A spraying drone carries four nozzle booms under its arms and one receiver mast on its frame. Each hangs or stands on a 20 mm tube with a 1 mm wall, and needs a foot.

- Arm side: a flat face 42 mm wide, with room for 22 mm from the foot's centre toward the nearer end. Three M3 threads lie on a 33 mm circle, 120° apart.
- Frame side: a flat 2 mm plate with three clearance holes in the same pattern.
- Arms point 0°, 60° and 120° from the drone's cross axis, yet every boom must stand along that axis.
- A boom weighs about 0.2 kg, and its junction is 161 mm from the face. The mast is 230 mm long, with 50 g on top.
- A boom's tube must come off with a hex key after a knock.
- Pesticide and washing.
- 1,500 a year.

The foot is a disc with a spigot, so it is turned from 6061-T6 bar, then drilled and tapped in a jig.

Three screws at 120° answer the question of direction. Turning the foot by one hole moves the boom 120°, and since a boom is the same from both ends, that covers arms at 0°, 60° and 120° with one part.

The disc is 44 mm across and 10 mm thick. It just fits the 22 mm toward the face's nearer end, and overhangs the 42 mm width by 1 mm on each side. The screw heads stand on the 33 mm circle and clear the 20 mm tube by nearly 4 mm.

The spigot is 17.7 mm in diameter and goes 22 mm into the tube's 18 mm bore, longer than the tube is wide, so the boom can't rock much. Halfway along it a cross hole is tapped M4 from side to side. Two short screws through the tube's wall hold it without glue, so a bent boom is changed with one key. A 6 mm bore runs through the middle.

The model, in CadQuery:

```python
"""Boom flange."""

import math
import cadquery as cq

CLEAR = {3: 3.4, 4: 4.5, 5: 5.5, 6: 6.6}  # ISO 273 clearance holes
FLANGE_D = 44
FLANGE_THICK = 10
FLANGE_CIRCLE = 33
FLANGE_SPIGOT = 22
FLANGE_SCREWS = [(FLANGE_CIRCLE / 2 * math.cos(math.radians(a)), FLANGE_CIRCLE / 2 * math.sin(math.radians(a))) for a in (180, 60, -60)]
STEM_D = 20
BOOM_WALL = 1
FLANGE_OUTSIDE = [(-FLANGE_THICK - FLANGE_SPIGOT, STEM_D / 2 - BOOM_WALL - 1), (1 - FLANGE_THICK - FLANGE_SPIGOT, STEM_D / 2 - BOOM_WALL - 0.15), (-FLANGE_THICK, STEM_D / 2 - BOOM_WALL - 0.15),
                  (-FLANGE_THICK, FLANGE_D / 2 - 1), (1 - FLANGE_THICK, FLANGE_D / 2), (0, FLANGE_D / 2)]
FLANGE_BORE = 6


def turn(outside, bore):
    """A turned body from rows of (place on the axis, radius), with a plain bore of the given diameter."""
    rows = outside + [(outside[-1][0], bore / 2), (outside[0][0], bore / 2)]
    return cq.Workplane("XZ").polyline([(r, z) for z, r in rows]).close().revolve(360, (0, 0), (0, 1))


screw_holes = (
    cq.Workplane("XY", origin=(0, 0, -FLANGE_THICK))
    .pushPoints(FLANGE_SCREWS)
    .circle(CLEAR[3] / 2)
    .extrude(FLANGE_THICK)
)
cross_hole = (
    cq.Workplane("XZ", origin=(0, 0, -FLANGE_THICK - FLANGE_SPIGOT / 2))
    .circle(4 / 2)
    .extrude(STEM_D, both=True)
)

result = turn(FLANGE_OUTSIDE, FLANGE_BORE).cut(screw_holes).cut(cross_hole)
```
